- Guides one edge of a sliding window on the sloping stainless roof of a cold chamber. 300 needed a year.
- Datum: roof's top face and the window's centreline.
- Window frame: 8 mm thick at the edge, underside 10.5 mm above the roof, edge 212 mm from the centreline, 296 mm long. It slides 300 mm and must stop at both ends.
- A bought pile strip, 8 x 2 mm, must press on the frame's upper face, squeezed 0.3 mm, so that the window stays where it is left.
- Electrical tracks on the roof reach out to 201.5 mm from the centreline; wiring starts at 245 mm. The hood's edge is 25 mm above the roof, with a notch 14 mm wide and 4.5 mm high over the rail's front screw.
- Fitted at 20 °C; sees -10 to 35 °C, damp and 70% ethanol.

The section is the same all along, so I extrude it in PVC, which takes damp and ethanol, and cut it to 616.8 mm.

The groove is 9.5 mm deep and 9.7 mm high. With the 2 mm pile strip on its roof, 7.7 mm is left for the 8 mm frame, which gives the 0.3 mm squeeze. The frame sits 9 mm deep in it, with 0.5 mm of side play. The upper lip is 3.3 mm thick, and the rail's top stays 1.5 mm below the hood's edge.

One hole near each end takes a 4.8 mm screw into the roof. The screws cross the groove 600.8 mm apart, so the gap between them is 596 mm: the frame's 296 plus 300 of travel. They are the end stops. Their heads stand 4 mm above the rail, and the front one goes into the hood's notch.

PVC shrinks more than the roof: 601 x 53 x 10⁻⁶ x 30 K = 0.96 mm. The holes are 6 mm, which allows 1.2 mm over the two ends. The rail can slide only if the screws are not tight, and a tight head would bend the lip, which has the open groove under it: drive each screw until its head just touches, and no further.

CAD program (build123d, mm):

```python
"""Window rail. y = 0 is the window's centreline, z = 0 the underside of the roof's 1.52 mm sheet."""

import math
from build123d import *

CUT = Mode.SUBTRACT
UP = (0, 0, 1)
SIDES = (-1, 1)


def sin(a):
    return math.sin(math.radians(a))


def cos(a):
    return math.cos(math.radians(a))


def toward(at, direction):
    """The place whose z points along direction."""
    return Plane(at, z_dir=direction).location


SHEET = 1.52
WINDOW_L, WINDOW_HALF, WINDOW_T, WINDOW_Z, WINDOW_TRAVEL, WINDOW_X = 296, 212, 8, 12, 300, 112
RAIL_Y, RAIL_TOP, PILE = (203, 225), 25, 2
RAIL_SCREWS = [(x, s * 209) for x in (WINDOW_X - 2.4, WINDOW_X + WINDOW_L + WINDOW_TRAVEL + 2.4) for s in SIDES]


def rounded_line(corners, radii, closed=True):
    ends = []
    for before, p, after, r in zip(corners[-1:] + corners[:-1], corners, corners[1:] + corners[:1], radii):
        a, b = ((q - p).normalized() for q in (before, after))
        half = a.get_angle(b) / 2
        ends.append((p + a * r * cos(half) / sin(half), p + (a + b).normalized() * (r / sin(half) - r), p + b * r * cos(half) / sin(half)) if r else (p,))
    edges = [Edge.make_three_point_arc(*e) for e in ends if len(e) > 1]
    return Wire(edges + [Edge.make_line(e[-1], f[0]) for e, f in zip(ends, ends[1:] + ends[:closed]) if (e[-1] - f[0]).length > 1e-6])


def outline(points):
    """A face through (x, y) corners; a third number rounds that corner."""
    return Face(rounded_line([Vector(*p[:2]) for p in points], [sum(p[2:]) for p in points]))


def oblong(x0, x1, y0, y1, r=0):
    return [(x0, y0, r), (x1, y0, r), (x1, y1, r), (x0, y1, r)]


def along_z(points, z0, z1):
    """An (x, y) outline extruded from z0 to z1; along_x takes (y, z)."""
    return Solid.extrude(Pos(0, 0, z0) * outline(points), (0, 0, z1 - z0))


def along_x(points, x0, x1):
    return Plane.YZ.location * along_z(points, x0, x1)


def rod(d, z0, z1):
    return Solid.make_cylinder(d / 2, z1 - z0, Plane.XY.offset(z0))


def holes(places, direction, d, depth):
    add([toward(p, direction) * rod(d, 0, depth) for p in places], mode=CUT)


GROOVE_TOP = WINDOW_Z + WINDOW_T + PILE - 0.3
GROOVE = [(RAIL_Y[0], GROOVE_TOP), (WINDOW_HALF + 0.5, GROOVE_TOP), (WINDOW_HALF + 0.5, WINDOW_Z), (RAIL_Y[0], WINDOW_Z)]
RAIL_SECTION = [p[:2] for p in oblong(*RAIL_Y, SHEET, RAIL_TOP)] + GROOVE
RAIL_L = RAIL_SCREWS[-1][0] - RAIL_SCREWS[0][0] + 16

with BuildPart() as rail:
    add(along_x(RAIL_SECTION, -RAIL_L / 2, RAIL_L / 2))
    holes([(s * (RAIL_L / 2 - 8), RAIL_SCREWS[-1][1], 0) for s in SIDES], UP, 6, 30)  # room for the plastic to grow

result = rail.part
```
